- Keeps five 18650 cells apart inside a worn battery. Two holders carry each row of five.
- Cells are up to 18.6 mm across, 65 mm long and 48 g each.
- Datum: the middle of the case's inside. Cell centres are at x = −8.5 with z = 0 and ±19.6, and at x = 8.5 with z = ±9.8.
- The case is open at x from −19.2 to 19.2 and z from −29.2 to 29.2. The lid closes the −x side. The two corners at +x are bevelled by 3 mm.
- Along the cells, each holder starts 16 mm from a row's end. A rib of the case stands at 26.2 mm.
- The cells are glued into the holders, and the holders into the case.
- It must insulate, and keep the cells from touching when the battery is dropped or warm.
- 800 a year.

The cells nearly fill the case, so this part is mostly thin webs round five bores. Printed PA12 insulates, is tough and needs no tool for a shape this intricate.

The bores are 18.8 mm, so the largest cell still slides in with 0.2 mm to spare. Neighbouring centres are 19.6 mm apart, which leaves a web of 0.8 mm between cells.

At the two outermost cells the bore would reach z = 29.0, exactly the holder's own edge. A wall there would run out to nothing, so the holder has a 10 mm wide opening at each instead.

On the lid side the body is squared out to fill the corners, with 0.2 mm of play under the lid. On the other side it is rounded round the two cells, which clears the bevelled corners. A length of 10 mm ends 0.2 mm before the case's rib, so the ribs hold the row lengthways once the cells are glued into their bores. Without glue a cell could slide through its holder.

CAD program (build123d, mm):

```python
"""Cell holder. X is the case's x, Y is the case's z, and Z runs along the cells from the holder's end face."""

import math
from build123d import *

BATTERY_SIZE = (42, 170, 62)
BATTERY_WALL = 1.8
CELL_D = 18.4
CELL_PITCH = 19.6
CELL_ROWS = (-8.5, 8.5)
CELL_HOLDER = (10, 2.6, 10)
CELL_PLAY = 0.2
CELL_BORE = 18.8  # of the holders: an 18650 of IEC 61960 is up to 18.6 across


def polar(r, angle):
    return r * math.cos(math.radians(angle)), r * math.sin(math.radians(angle))


CELLS = [(CELL_ROWS[k % 2], (k - 2) * CELL_PITCH / 2) for k in range(5)]  # x, z: a zigzag


def wrapped(circles):
    """The face inside a band that lies round circles (x, y, r), listed anticlockwise."""
    touch = []
    for (x0, y0, r0), (x1, y1, r1) in zip(circles, circles[1:] + circles[:1]):
        out = math.degrees(math.atan2(y1 - y0, x1 - x0) - math.acos((r0 - r1) / math.hypot(x1 - x0, y1 - y0)))
        touch.append(out)
    edges = []
    for k, (x, y, r) in enumerate(circles):
        at = lambda angle, c=circles[k]: (c[0] + polar(c[2], angle)[0], c[1] + polar(c[2], angle)[1], 0)
        turn = (touch[k] - touch[k - 1]) % 360
        edges += [Edge.make_three_point_arc(at(touch[k - 1]), at(touch[k - 1] + turn / 2), at(touch[k])),
                  Edge.make_line(at(touch[k]), at(touch[k], circles[(k + 1) % len(circles)]))]
    return Face(Wire(edges))


(length, wall, opening), (x, _, z) = CELL_HOLDER, (size - 2 * BATTERY_WALL for size in BATTERY_SIZE)
with BuildPart() as holder:
    with BuildSketch():
        add(wrapped([(*CELLS[k], CELL_D / 2 + wall) for k in (0, 1, 3, 4)]))
        with Locations((CELL_ROWS[0], 0)):  # it fills the corners under the lid
            Rectangle(x / 2, z, align=(Align.MAX, Align.CENTER))
        with Locations((x / 2, 0)):
            Rectangle(x - CELL_PLAY, z - 2 * CELL_PLAY, align=(Align.MAX, Align.CENTER), mode=Mode.INTERSECT)
        with Locations(CELLS):
            Circle(CELL_BORE / 2, mode=Mode.SUBTRACT)
        with Locations([(CELL_ROWS[0], s * z / 2) for s in (-1, 1)]):
            Rectangle(opening, opening, mode=Mode.SUBTRACT)
    extrude(amount=length)

result = holder.part
```
